- Dead weight low in a small bench centrifuge, so that pressing its lid button doesn't push it along the bench.
- Two identical pieces per unit, stacked, must weigh at least 0.65 kg together: 20,000 pieces a year.
- They lie on the flat floor of a plastic tray. Datum: the tray's centre; mm.
- Tray wall at radius 83.9. Inside it, the heads of the foot ring's rubber studs stand 2 above the floor and reach in to radius 78. Wires pass above, so the stack may be 7 high at most.
- Keep clear of a central well Ø44, where the motor's tail hangs and air comes in.
- Pillars Ø11.5 pass through at (±41,−51) and (±41,45).
- Two M4 bolts at (0,±48) clamp the stack.
- Indoors; damp air at times.

Weight in little height at a low price means steel sheet, and a flat disc with holes is one stroke of a compound die. Galvanised sheet needs no painting.

Each disc is 154 mm across and 3 mm thick with a 50 mm bore. That leaves about 16,100 mm² of area, so 48 cm³ and 380 g; the pair weighs 0.76 kg. The 4.5 mm bolt holes and the 5.3 mm web outside the front pillar holes are wider than the sheet is thick, so they stamp cleanly.

Pillar holes are 12.5 mm, 0.5 mm clear all round, so the bolts alone locate the stack. Tumbling takes off the burrs, which would otherwise keep the discs from lying flat on each other.

CAD program (CadQuery, mm):

```python
"""Ballast."""

import cadquery as cq

BASE_SCREWS = [(-41, -51), (41, -51), (-41, 45), (41, 45)]
PILLAR_D = 11.5
BALLAST_D, BALLAST_T, BALLAST_BORE, BALLAST_SCREWS = 154, 3, 50, [(0, -48), (0, 48)]


def make_ballast():
    """One of two steel discs that keep the unit on the bench."""
    return (
        cq.Workplane("XY")
        .circle(BALLAST_D / 2)
        .circle(BALLAST_BORE / 2)
        .extrude(BALLAST_T)
        .pushPoints(BASE_SCREWS)
        .circle((PILLAR_D + 1) / 2)
        .cutThruAll()
        .pushPoints(BALLAST_SCREWS)
        .circle(4.5 / 2)
        .cutThruAll()
    )


result = make_ballast()
```
